If the controller fails, two fixed stops end the swing of a robot's upper arm, one in each direction. Each stands in a 12 mm aluminium plate, 56 mm from the shoulder axis and 117.8° from upright. The arm carries a urethane sleeve, 32 mm across, centred 62 mm from the same axis. It passes between 11.5 and 23.5 mm above the plate's face and must be met when the arm is 93° from upright. The arm's own face runs 36.5 mm above the plate, and a reducer flange of 90 mm diameter lies beside the stop. Drive and weight together push with 1.9 kN. We need 40 a year.

The geometry sets the diameter. At 93° the two centres are 26 mm apart, and with 16 mm taken by the sleeve's radius the pin must be 20 mm across. That leaves 1 mm to the reducer's flange. A height of 24 mm, with a 0.5 mm chamfer, gives the whole sleeve a full cylinder to meet.

It is turned in one piece from C45 and blackened. The shank is 18.03 mm for an 18 mm hole, so it is pressed in and needs no screw, and a 1 mm shoulder sets its depth. The shank is 11.8 mm long, so it never stands out behind the 12 mm plate. At the shoulder the bending stress is 1,900 × 17.5 / 573 = 58 MPa, low for this steel, which leaves a margin for impact.

The model, in FreeCAD:

```python
"""Shoulder stop."""

import FreeCAD as App
import Part
from FreeCAD import Vector

EDGE = 0.5  # chamfer of a turned piece's free edges
STOP_STEP = 2
STOP_FIT = 0.03
STOP_SHORT = 0.2
J2_STOP_D = 20
J2_STOP_H = 24
SHOULDER_T = 12


def turned(*points):
    """The half section (radius, z) of a round piece."""
    corners = [Vector(x, 0, z) for x, z in points]
    return Part.Face(Part.makePolygon(corners + corners[:1]))


d = J2_STOP_D
height = J2_STOP_H
plate = SHOULDER_T

r, shank, low = d / 2, (d - STOP_STEP + STOP_FIT) / 2, STOP_SHORT - plate
profile = turned((0, low), (shank - EDGE, low), (shank, low + EDGE), (shank, 0), (r, 0), (r, height - EDGE), (r - EDGE, height), (0, height))
pin = profile.revolve(Vector(0, 0, 0), Vector(0, 0, 1), 360)

result = pin
Part.show(result)
```
